Sheets of this shape, stacked 21 mm long, form the magnetic core of a six-pole servo motor's stator with nine coils, one to a tooth. The stack is shrunk into a 35.00 mm aluminium bore that runs 110 K above room temperature, surrounds a 17.8 mm rotor turning at up to 4,500 rpm, and takes 1.4 mm insulator pegs at 15.5 mm radius, at 0, 160 and 200 degrees from the middle of a tooth. Each coil has 32 turns of 0.4 mm wire over a 0.2 mm liner, laid by a 1.2 mm needle that enters from the bore; at 60 sheets a motor that makes 600,000 a year.

At 4,500 rpm three pole pairs give 225 Hz, so I use thin electrical steel: 60 sheets of 0.35 mm M270-35A. At 600,000 a year a carbide progressive die is the obvious tool.

The rim is 35.06 mm. Of the 0.06 mm of shrink, about 0.02 mm survives at 110 K. The 18.6 mm bore leaves 0.4 mm round the rotor.

The teeth are 3 mm wide. The ring behind the slots is at least 2.2 mm, more than half a tooth, because a tooth's flux divides to both sides there. Slot openings of 1.8 mm let the 1.2 mm needle in. Each half of a slot's floor is square to its own tooth, so the wire layers lie flat against it.

The peg holes are 1.5 mm and sit behind teeth, where there is the most iron. Their uneven angles allow the insulators to go on one way only.

The part in FreeCAD (millimetres):

```python
"""Lamination."""

import math

import FreeCAD as App
import Part
from FreeCAD import Vector

TEETH = 9
SHEET_T = 0.35
TOOTH_PITCH = 360 / TEETH
SHEET_D, SHEET_BORE = 35.06, 18.6  # shrunk in; 0.02 of the interference is left when the housing is 110 K up
TOOTH_W, SHOE_BACK, SHOE_TIP, SLOT_OPENING, SLOT_FLOOR, SLOT_R = 3, 10.4, 10, 1.8, 14.4, 0.4
PEG_ANGLES = (0, 160, 200)
PEG_R = 15.5
PEG_HOLE_D = 1.5

Z = Vector(0, 0, 1)


def polar(r, angle):
    return r * math.cos(math.radians(angle)), r * math.sin(math.radians(angle))


def slot_corners(inset=0):
    """For a slot that lies along x: where a tooth's flank meets the shoe and the floor, and the floor's apex; or a line inset from them.
    Each half of the floor is square to its tooth, and backs that coil's layers."""
    half = math.radians(TOOTH_PITCH / 2)
    w = TOOTH_W / 2 + inset

    def flank(r):
        return r * math.cos(half) + w * math.sin(half), r * math.sin(half) - w * math.cos(half)

    return flank(SHOE_BACK), flank(SLOT_FLOOR - inset), ((SLOT_FLOOR - inset) / math.cos(half), 0)


def both_sides(side):
    """An outline from its half above x, which ends on that axis."""
    return [(x, -y) for x, y in side[:-1]] + side[::-1]


def slot_outline():
    """A slot with its opening, from inside the bore and back."""
    return both_sides([(SHEET_BORE / 2 - 1, SLOT_OPENING / 2), (SHOE_TIP, SLOT_OPENING / 2), *slot_corners()])


def toothed_ring(outside, bore, thickness):
    """The stator's outline, with a tooth on +x, as a plate."""
    points = [Vector(x, y, 0) for x, y in slot_outline()]
    slot = Part.Face(Part.makePolygon(points + points[:1])).extrude(Z * thickness)
    corners = [
        e for e in slot.Edges
        if abs(e.CenterOfMass.z - thickness / 2) < 0.01 and e.CenterOfMass.x > SHOE_TIP + 0.1
    ]
    slot = slot.makeFillet(SLOT_R, corners)

    # the bore's seam lies in a slot's opening, so that no tooth's tip is split
    hole = Part.makeCylinder(bore / 2, thickness).rotated(Vector(), Z, TOOTH_PITCH / 2)
    ring = Part.makeCylinder(outside / 2, thickness).cut(hole)
    return ring.cut([slot.rotated(Vector(), Z, (i + 0.5) * TOOTH_PITCH) for i in range(TEETH)])


def peg_places():
    return [polar(PEG_R, angle) for angle in PEG_ANGLES]


sheet = toothed_ring(SHEET_D, SHEET_BORE, SHEET_T)
sheet = sheet.cut([Part.makeCylinder(PEG_HOLE_D / 2, SHEET_T, Vector(x, y, 0)) for x, y in peg_places()])

result = sheet
Part.show(result)
```
